- Flap that holds a scorecard flat on a golf trolley's handle and lifts with a thumb.
- Datum: the flap's pivot axis; x along the closed flap, y across, z square to it, mm.
- Card bed: a flat face at z 4.5.
- Pivots: open notches 4.2 wide, through the trough's side walls from y ±47.4 to ±50.5; beyond them the pivots' ends are free. The handle's cover holds the pivots down from above, between y ±51.7 and ±55, after the flap is laid in.
- Round the axis is a trough with its side walls at y ±47.4. Its floor passes 6 below the axis, tilted 12.3° to the closed flap and nearer to it toward the hand opening. Along that floor, its end walls stand 8.5 behind the axis and 8 ahead of it.
- The hand opening begins at x 144; the flap must end before it.
- Swing: 113°, by hand; no load but a thumb.
- Rain and sun, wet gloves.
- 2,000 a year.

Plate, brackets and pivots are one ASA moulding, so there is no pin or screw to fit. ABS shrinks alike and would suit the same mould, but it grows brittle in the sun, and the thin pivots would then snap. The plate is 94 mm wide and 2.5 mm thick, and ends at x 138, 6 mm short of the hand opening. It lies directly on the bed and presses the card by its own weight. The upper edge is rounded by 1 mm. On a plain free edge, a thumb in a wet glove would find no hold: it is only 2.5 mm high, leans back and has no gap under it. So the middle of that edge slopes up over its last 12 mm into a lip, with room under its end for the thumb, 30 mm wide and 5 mm high. A cheek at each side joins the lip to the plate. Its top reaches z 11.7.

The axis lies 4.5 mm below the plate. Two narrow brackets reach down to it inside the trough, close to the side walls, with 0.5 mm of play at each side, and 0.35 mm at the pivots. From them 4 mm pivots run out to y ±55 and drop into the notches. The brackets end 3 mm below the axis, so they clear the trough's floor as the flap swings.

In the mould, the parting line follows the plate's underside and steps down to the middle of the pivots. Both halves can then open straight, without slides. Over each pivot a plain bracket's outer face would lie up to 0.1 mm inside the plate's edge, and the upper half would catch there. So a strip, 4 mm wide at the axis, fills it out to y ±47 under the plate and ±47.05 at the axis. The strip widens upward by 5° at each side, and the lip's cheeks lean as much, so that the mould's halves don't rub where they meet.

CAD program (CadQuery, mm):

```python
"""Scorecard lid, moulded in ASA. About its pivots, which lie in open notches under the handle's cover."""

import math
import cadquery as cq


def tan(angle):
    return math.tan(math.radians(angle))


DRAFT = 0.6  # on ribs and bosses
BIG = 900  # reaches past any piece
CONSOLE_HALF = 51
LID_LENGTH = 138
LID_HALF = 47
LID_BED = 4.5
LID_THICK = 2.5


def outline(z, inset=0):
    """The plate's outline at height z, with every side moved inward; radii follow."""
    x, y, r = LID_LENGTH - inset, LID_HALF - inset, 4 - inset
    return (
        cq.Workplane("XY", origin=(0, 0, z))
        .moveTo(-3.2 + inset, -y)
        .lineTo(x - r, -y)
        .tangentArcPoint((x, -y + r), relative=False)
        .lineTo(x, y - r)
        .tangentArcPoint((x - r, y), relative=False)
        .lineTo(-3.2 + inset, y)
        .close()
        .val()
    )


def across(corners):
    """A side view, corners (x, z), drawn through along y."""
    return cq.Workplane("XZ", origin=(0, BIG / 2, 0)).polyline(corners).close().extrude(BIG)


def wall(y0, y1, z0, z1, draft):
    """A wall along x that has its sizes at z0 and narrows toward z1 (or widens, if the draft is negative)."""
    by = (z1 - z0) * tan(draft)
    return (
        cq.Workplane("YZ", origin=(-BIG / 2, 0, 0))
        .polyline([(y0, z0), (y1, z0), (y1 - by, z1), (y0 + by, z1)])
        .close()
        .extrude(BIG)
    )


plate = cq.Solid.makeLoft([outline(LID_BED), outline(LID_BED + LID_THICK, LID_THICK * tan(3))], True)
lid = cq.Workplane(obj=plate).faces(">Z").edges().fillet(1)

# The thumb's lip, with a cheek at each side, and the room under it
lip = (
    across([(122, LID_BED + 1), (137.8, LID_BED + 1), (137.7, LID_BED + 7.75)])
    .edges("|Y").edges(">Z").fillet(1)
    .intersect(wall(-18.2, 18.2, LID_BED - 2, LID_BED + 9, 5))
)
room = across([(123, LID_BED - 1.3), (140, LID_BED - 1.3), (140, LID_BED + 6)]).intersect(
    wall(-15.7, 15.7, LID_BED - 2, LID_BED + 9, 5)
)
lid = lid.union(lip).cut(room)

bracket = (
    across([(-2.8, -3), (3.2, -3), (6.5, LID_BED + 0.5), (-2.95, LID_BED + 0.5)])
    .edges("|Y").edges("<Z").fillet(2.6)
    .intersect(wall(LID_HALF - 3, LID_HALF - 0.15, -4, LID_BED + 1, -DRAFT))
)
# Over each pivot a strip fills the bracket out to the plate's edge, so that the mould's upper half comes free
strip = across([(-1.95, 0), (1.95, 0), (2.4, LID_BED + 0.5), (-2.4, LID_BED + 0.5)]).intersect(
    wall(LID_HALF - 1, LID_HALF + 0.06, -1, LID_BED + 1, DRAFT)
)
pivot = (
    cq.Workplane("XZ", origin=(0, CONSOLE_HALF + 4, 0))
    .circle(4 / 2)
    .extrude(CONSOLE_HALF + 4 - (LID_HALF - 2))
)
for feature in (bracket, strip, pivot):
    lid = lid.union(feature).union(feature.mirror("XZ"))

result = lid
```
